The play between hardened gears in a robot's forearm is set at assembly by shifting their shafts, and this part holds one shaft bearing and does the shifting; 2,400 a year. It sits in a 62 mm bore, about 24 mm deep, whose floor is a wall about 11 mm thick with a 13 mm hole to the outside and, round that hole, a recess 21.5 mm across and 1.6 mm deep for a 17 × 2 mm O-ring; the bore's place can be chosen to suit. The bearing is 52 mm across and 15 mm wide and bears up to 18 kN. The shaft must move at least 0.4 mm toward or away from its mate, be set from outside the closed, oil-filled case, and stay put.

Turning a cup whose bearing seat lies off centre shifts the shaft without slides or shims. The throw is 0.5 mm. With the bore placed so that the throw starts square to the line between the gears, a quarter turn moves the shaft 0.5 mm either way, which changes the play by about 2 × 0.5 × tan 20° = 0.36 mm.

The cup is turned from C45, 61.98 mm outside, with the 52 mm seat 16 mm deep. Its thinnest wall is 4.5 mm, fully backed by the case. A 42 mm relief behind the bearing keeps the inner ring free.

An M12 stem passes the wall and takes a nut, which locks the cup; the load tries to turn it with only 18 kN × 0.5 mm = 9 N·m. The nut also draws the cup's flat back onto the O-ring, which keeps the oil in. The stem ends in a 9 mm pin with a 4 mm cross-hole for a tommy bar. The hole points along the throw, but it runs right through, so the fitter sees the throw's line and not its side. A cup set half a turn wrong would put its end of the shaft 2 × 0.5 = 1 mm out of line. So the pin's end face has a drilled mark, 1 mm across and 2.5 mm off centre, on the side of the cup's thinnest wall, to which the throw points. The fitter sets the marks at both ends of a shaft to the same side.

CAD program (build123d, mm):

```python
"""Eccentric cup."""

import math
from typing import NamedTuple
from build123d import *

class Facing(NamedTuple):
    """A face cut from top to level over an outline; band is how far the face reaches in from it."""
    side: str
    outline: list
    top: float
    level: float
    band: float


class Pocket(NamedTuple):
    """A recess with upright walls; band is how far its floor reaches in from them."""
    side: str
    outline: list
    top: float
    level: float
    band: float


class SideCut(NamedTuple):
    """What a side-and-face cutter takes from an upright wall between top and level; the outline is the cutter at the two ends of its way."""
    side: str
    outline: list
    top: float
    level: float


class Bore(NamedTuple):
    """A round seat, opened from a hole of diameter cored. A fit has a lead-in; stub is a journal left standing in it."""
    side: str
    at: tuple
    d: float
    top: float
    level: float
    cored: float = 0
    fit: bool = False
    stub: float = 0


class Holes(NamedTuple):
    """A pattern of holes; kind is drill, tap, ream or flat (a counterbore or spot face); sink is a countersink's diameter."""
    side: str
    at: list
    d: float
    top: float
    depth: float
    kind: str = "drill"
    pitch: float = 0
    sink: float = 0


class Turned(NamedTuple):
    """A piece that is round about Z: steps (diameter, z of its end) from z = start; reliefs (d, z, z) and threads (d, pitch, z, z)."""
    start: float
    outside: list
    inside: list = []
    chamfer: float = 1
    reliefs: list = []
    threads: list = []
    leads: tuple = (0, 0)  # length of a 20 degree lead-in for a lip seal, at the start and at the end


def polar(r, angle, about=(0, 0)):
    return about[0] + r * math.cos(math.radians(angle)), about[1] + r * math.sin(math.radians(angle))


def grown(outline, by):
    return [(u, v, r + by) for u, v, r in outline]


O = (0, 0)
DRAFT = 1.3
LEAD_IN = 0.8
PITCH = {3: 0.5, 4: 0.7, 5: 0.8, 6: 1, 8: 1.25, 10: 1.5, 12: 1.75, 16: 2, 20: 2.5, 24: 3}
ECCENTRIC, CUP_D, CUP_L, CUP_SEAT = 0.5, 62, 24, 16
CUP = Turned(0, [(CUP_D - 0.02, CUP_L), (12, 50), (9, 60)], chamfer=0.5, reliefs=[(9.4, CUP_L, CUP_L + 4)], threads=[(12, PITCH[12], CUP_L + 4, 50)])
CUP_CUTS = {"bearing seat": Bore("-Z", (ECCENTRIC, 0), 52, 0, CUP_SEAT, 0, True), "relief": Bore("-Z", (ECCENTRIC, 0), 42, CUP_SEAT, CUP_SEAT + 2),
            "tommy hole": Holes("+X", [(0, 55)], 4, 4.5, 10),  # it points along the throw
            "throw mark": Holes("+Z", [(2.5, 0)], 1, 60, 0.2)}  # it shows to which side the throw points


def way(side):
    return Vector(*((1 if side[0] == "+" else -1) * (side[1] == axis) for axis in "XYZ"))


def spot(side, at, level):
    return Vector({"X": (level, *at), "Y": (at[0], level, at[1]), "Z": (*at, level)}[side[-1]])


def seat(side, at, level):
    """The place on a face, with z pointing out of it."""
    return Plane(spot(side, at, level), x_dir=(0, 0, -1) if side[1] == "X" else (1, 0, 0), z_dir=way(side)).location


def wrap(outline):
    """For each circle of an outline, the outward directions at which the line meets and leaves it."""
    leaves = [math.degrees(math.atan2(b[1] - a[1], b[0] - a[0]) - math.acos(round((a[2] - b[2]) / math.dist(a[:2], b[:2]), 12))) for a, b in zip(outline, outline[1:] + outline[:1])]
    return [(a, a + (b - a) % 360 if c[2] >= 0 else a - (a - b) % 360) for c, a, b in zip(outline, leaves[-1:] + leaves, leaves)]


def profile(axis, outline, level):
    """The sketch of an outline, square to an axis."""
    with BuildSketch({"X": Plane.YZ.offset(level), "Y": Plane.XZ.offset(-level), "Z": Plane.XY.offset(level)}[axis]) as sketch:
        if len(outline) == 1:
            with Locations(outline[0][:2]):
                Circle(outline[0][2])
        else:
            arcs = [[polar(r, t, (u, v)) for t in (a, (a + b) / 2, b)] for (u, v, r), (a, b) in zip(outline, wrap(outline))]
            with BuildLine():
                for arc, following in zip(arcs, arcs[1:] + arcs[:1]):
                    ThreePointArc(*arc)
                    if math.dist(arc[2], following[0]) > 1e-6:
                        Line(arc[2], following[0])
            make_face()
    return sketch.sketch


def slab(axis, outline, start, end, edge=0.0, draft=DRAFT):
    """An outline drawn from one level to another with draft, its far edge rounded."""
    along = way(("+" if end > start else "-") + axis)
    face = profile(axis, outline, start).face()
    with BuildPart() as part:
        extrude(face if face.normal_at().dot(along) > 0 else -face, abs(end - start), taper=draft)
        if edge:
            fillet(part.faces().sort_by(Axis((0, 0, 0), along))[-1].edges(), edge)
    return part.part


def prism(axis, outline, start, end):
    return slab(axis, outline, start, end, draft=0)


def spun(axis, points, at=O):
    """A half section (r, level) or (r, level, corner radius) revolved about an axis."""
    with BuildPart() as part:
        with BuildSketch(Plane.XZ) as section:
            with BuildLine():
                Polyline([p[:2] for p in points], close=True)
            make_face()
            for r, level, corner in (p for p in points if len(p) > 2):
                fillet(section.vertices().sort_by_distance((r, level, 0))[0], corner)
        revolve(axis=Axis.Z)
    return seat("+" + axis, at, 0) * part.part


def drill_size(holes):
    return round(holes.d - (holes.pitch or PITCH[holes.d]) + 0.001, 1) if holes.kind == "tap" else holes.d


def drill_depth(holes):
    return holes.depth + 2 * (holes.pitch or PITCH[holes.d]) if holes.kind == "tap" else holes.depth


def hole(holes):
    """One hole of a pattern, from z = 0 down."""
    r, core, deep = holes.d / 2, drill_size(holes) / 2, drill_depth(holes)
    if holes.kind == "flat" or holes.kind == "ream" and holes.d > 25:
        return spun("Z", [(0, 0), (r, 0), (r, -deep), (0, -deep)])
    step = [(r, -holes.depth), (core, -holes.depth)] if core < r else []
    mouth = [(holes.sink / 2 + 1, 1), (r, r - holes.sink / 2)] if holes.sink else [(r, 1)]
    return spun("Z", [(0, 1), *mouth, *step, (core, -deep), (0, -deep - 0.6 * core)])


def swept(cut):
    """The room that a face, pocket, bore or hole pattern takes."""
    if isinstance(cut, Holes):
        tool = hole(cut)
        return [seat(cut.side, at, cut.top) * tool for at in cut.at]
    if isinstance(cut, Bore):
        r, deep, lead, stub = cut.d / 2, abs(cut.top - cut.level), LEAD_IN * cut.fit, cut.stub / 2
        wall = [(r + lead + 0.5, 0.5), (r, -lead)] if lead and not stub else [(r, 0.5)]
        middle = [(stub, -deep), (stub, -lead), (stub - lead - 0.5, 0.5)] if stub else [(0, -deep), (0, 0.5)]
        return [seat(cut.side, cut.at, cut.top) * spun("Z", [*wall, (r, -deep), *middle])]
    if isinstance(cut, SideCut):
        return [prism(cut.side[1], cut.outline, cut.level, cut.top)]
    outline = grown(cut.outline, 8) if isinstance(cut, Facing) else cut.outline
    return [prism(cut.side[1], outline, cut.level, cut.top + math.copysign(0.5, cut.top - cut.level))]


def machine(cuts, place=Location()):
    """Takes faces, pockets, bores and holes off the piece that is being built."""
    for kinds in ((Facing, Pocket, SideCut), (Bore,), (Holes,)):
        if tools := [place * tool for cut in cuts.values() if isinstance(cut, kinds) for tool in swept(cut)]:
            add(tools, mode=Mode.SUBTRACT)


def contour(start, steps, chamfer, inside=False):
    """The points (r, z) along a row of steps, with their outer corners chamfered."""
    sign, points = -1 if inside else 1, []
    for k, (d, end) in enumerate(steps):
        r, z = d / 2, steps[k - 1][1] if k else start
        before, after = (not 0 <= n < len(steps) or sign * (d - steps[n][0]) > 2 * chamfer + 1 for n in (k - 1, k + 1))
        points += [(r - sign * chamfer, z), (r, z + chamfer)] if before else [(r, z)]
        points += [(r, end - chamfer), (r - sign * chamfer, end)] if after else [(r, end)]
    return points


def outer_contour(sizes):
    points, (first, last), slope = contour(sizes.start, sizes.outside, sizes.chamfer), sizes.leads, math.tan(math.radians(20))
    if first:
        points[:2] = [(points[1][0] - first * slope, points[0][1]), (points[1][0], points[0][1] + first)]
    if last:
        points[-2:] = [(points[-2][0], points[-1][1] - last), (points[-2][0] - last * slope, points[-1][1])]
    return points


def toothed(teeth):
    """The room round a spur gear with involute flanks, 20 degrees, a tooth on +x."""
    m, count = teeth.module, teeth.count
    pitch, root, top = m * count / 2, m * (count / 2 - 1.25), m * (count / 2 + 1.1)
    base = pitch * math.cos(math.radians(20))
    involute = lambda r: math.tan(a := math.acos(min(base / r, 1))) - a
    half = lambda r: math.degrees((math.pi / 2 - teeth.thin) * m / (2 * pitch) + involute(pitch) - involute(r))
    low = max(base, root)
    with BuildSketch(Plane.XY.offset(teeth.start)) as gaps:
        Circle(top + m)
        with BuildLine():
            for a in (360 * k / count for k in range(count)):
                for s in (-1, 1):
                    ThreePointArc(*(polar(r, a + s * half(r)) for r in (low, 0.55 * low + 0.45 * top, top)))
                Line(polar(top, a - half(top)), polar(top, a + half(top)))
                ends = (a + half(low), a + 360 / count - half(low))
                Polyline([polar(low, ends[0]), *(polar(root, e) for e in ends if low > root), polar(low, ends[1])])
        make_face(mode=Mode.SUBTRACT)
    return gaps.sketch


sizes = CUP
cuts = CUP_CUTS
teeth = None

end = sizes.outside[-1][1]
bore = contour(sizes.start, sizes.inside, sizes.chamfer, True) or [(0, sizes.start), (0, end)]
with BuildPart() as piece:
    with BuildSketch(Plane.XZ):
        Polygon(*outer_contour(sizes), *bore[::-1], align=None)
        for d, z0, z1 in sizes.reliefs:
            Polygon((d / 2, z0), (d / 2 + 4, z0), (d / 2 + 4, z1), (d / 2, z1), align=None, mode=Mode.SUBTRACT)
    revolve(axis=Axis.Z)
    if teeth:
        extrude(toothed(teeth), teeth.end - teeth.start, dir=(0, 0, 1), mode=Mode.SUBTRACT)
    machine(cuts)

result = piece.part
```
